On the side away from its reducer, a robot's tilting hand turns on this part, and a drive sleeve runs through the middle of it. Taking the floor of the fork's gear room as zero and counting inwards, the fork offers a 70 mm bore 11 deep with six M5 threads on an 80 mm circle, and a shim of 0.3 to 0.9 mm goes under the part to set a mitre gear; the hand brings a 65 x 85 x 10 bearing from 20 to 30 mm and a 70 x 85 x 5 lip seal from 13 to 18; the sleeve has a 35 x 55 x 10 bearing from 13 to 23 and a 20 x 32 x 7 one from 4 mm outside to 3 inside, and its 69 mm gear starts 5 mm outside. Midway between two of the threads, 54 mm from the axis, stands an idler's stud with an 18 mm collar; its 45 mm gear starts 5 mm outside too. The hand is fixed lengthwise at its other end and must be free to grow, the radial load reaches about 5 kN in hard moves, grease fills the inside, and the yearly need is 300.

Four bearing and seal diameters have to run true to each other, so the trunnion is turned from C45 and its seats are ground. The seal sees only the hand's slow tilting, so a ground track is enough for it.

One diameter of 69.96 mm does two jobs: it's the pilot in the fork and the track of the seal. In front of it a nose of 64.98 mm takes the hand's bearing with a sliding fit. The shoulder stays 0.7 to 1.3 mm clear of that ring, depending on the shim, so the hand can grow without loading either bearing. The seal's lip has to climb that shoulder when the trunnion is pushed in. A 0.5 mm chamfer, as on the other edges, would start at 68.96 mm, too high for a free lip that is 1 to 2 mm smaller than its track, and might cut it. So this edge has a polished radius of 1 mm, which starts at 67.96 mm, as low as the smallest lip. The lip points inwards, to the grease, so the trunnion comes from behind it and the round meets the lip's sloping back before its edge. The round ends level with the seal's inner face, give or take 0.3 mm for the shim, and the lip runs on the full diameter.

Inside, bores of 55.02 and 32.02 mm hold the sleeve's two bearings. The nose still has a 5 mm wall round the larger. The flange is 89 mm across and only 3.4 thick, since flange and shim together may take about 4 mm if the gear beyond is to run 1 mm clear.

CAD program (FreeCAD, mm):

```python
"""Trunnion. Its axis is z, which counts outwards: the floor of the fork's gear room lies at z = 53, and the shim on it is taken as 0.61."""

import math
import FreeCAD as App
import Part
from FreeCAD import Vector

CLEARANCE = {5: 5.5}  # ISO 273, medium
PILOT_PLAY = 0.04  # comes off the spigot's diameter
RING_PLAY = 0.02  # one ring of a ball bearing is pressed, and the other slides into its place


def polar(radius, angle):
    return radius * math.cos(math.radians(angle)), radius * math.sin(math.radians(angle))


def ring(circle, count, first=0):
    return tuple(polar(circle / 2, first + k * 360 / count) for k in range(count))


TRAIN_FLOOR = 53
TILT_X = (-40, 36)
BEARINGS = {"6804": (20, 32, 7), "6813": (65, 85, 10), "6907": (35, 55, 10)}
SEATS = {size: (outside + RING_PLAY, width) for size, (_, outside, width) in BEARINGS.items() if size != "6813"}  # diameter, depth
FLANGE_SHIM = 0.61
TILT_SEAL = (70, 85, 5)
MITRE_BACK = 40
CROSS_Y = {5: 160, 6: 100}  # the cross shafts, behind the wrist centre
STUD_CENTRES = 1.5 * (44 + 28) / 2
STUD_ANGLE = math.degrees(math.acos(CROSS_Y[6] / 2 / STUD_CENTRES))
TRUNNION_PILOT, TRUNNION_FLANGE = 70, (89, 4)  # the flange with its shim
TILT_FLOAT = 1  # the J5 reducer alone holds the tilt housing along its axis: the far bearing's inner ring stays so far off the trunnion's shoulder
TILT_BEARING = -TILT_X[0] - TILT_SEAL[2] - 2 * TILT_FLOAT - BEARINGS["6813"][2]
END_PLAY = 0.1


def eased(profile, size=0.5):
    """The profile of (radius, height) with its outside corners chamfered, but for its two ends."""
    corners = [Vector(r, 0, z) for r, z in profile]
    points = [corners[0]]
    for before, here, after in zip(corners, corners[1:], corners[2:]):
        back, on = (before - here).normalize(), (after - here).normalize()
        if back.cross(on).y > 0:
            points += [here + back * size, here + on * size]
        else:
            points.append(here)
    return points + [corners[-1]]


TRUNNION_END = TRAIN_FLOOR + TRUNNION_FLANGE[1]
SLEEVE_BEARING = TRUNNION_END - BEARINGS["6804"][2]
TRUNNION_NOSE = BEARINGS["6813"][0] - RING_PLAY
LIP_ROUND = 1  # polished: the seal's lip climbs this edge when the trunnion is pushed in


def trunnion_profile():
    nose, shoulder = TRUNNION_NOSE / 2, TILT_BEARING + BEARINGS["6813"][2] + TILT_FLOAT
    track = (TRUNNION_PILOT - PILOT_PLAY) / 2
    flange, flange_face = TRUNNION_FLANGE[0] / 2, TRAIN_FLOOR + FLANGE_SHIM
    sleeve_seat, mitre_seat = SEATS["6804"][0] / 2, SEATS["6907"][0] / 2
    points = eased([
        (track, shoulder + LIP_ROUND),
        (track, flange_face),
        (flange, flange_face),
        (flange, TRUNNION_END),
        (sleeve_seat, TRUNNION_END),
        (sleeve_seat, SLEEVE_BEARING - END_PLAY),
        (28.5 / 2, SLEEVE_BEARING - END_PLAY),
        (28.5 / 2, 45),
        (47 / 2, 45),
        (47 / 2, MITRE_BACK),
        (mitre_seat, MITRE_BACK),
        (mitre_seat, TILT_BEARING),
        (nose, TILT_BEARING),
        (nose, shoulder),
        (track - LIP_ROUND, shoulder),
    ])
    x, z = polar(LIP_ROUND, -45)
    middle = Vector(track - LIP_ROUND + x, 0, shoulder + LIP_ROUND + z)
    lip = Part.Arc(points[-1], middle, points[0]).toShape()
    return Part.Face(Part.Wire(Part.makePolygon(points).Edges + [lip]))


trunnion = trunnion_profile().revolve(Vector(0, 0, 0), Vector(0, 0, 1), 360)
holes = [Part.makeCylinder(CLEARANCE[5] / 2, TRUNNION_FLANGE[1] + 1, Vector(x, y, TRAIN_FLOOR))
         for x, y in ring(80, 6, STUD_ANGLE + 30)]

result = trunnion.cut(holes)
Part.show(result)
```
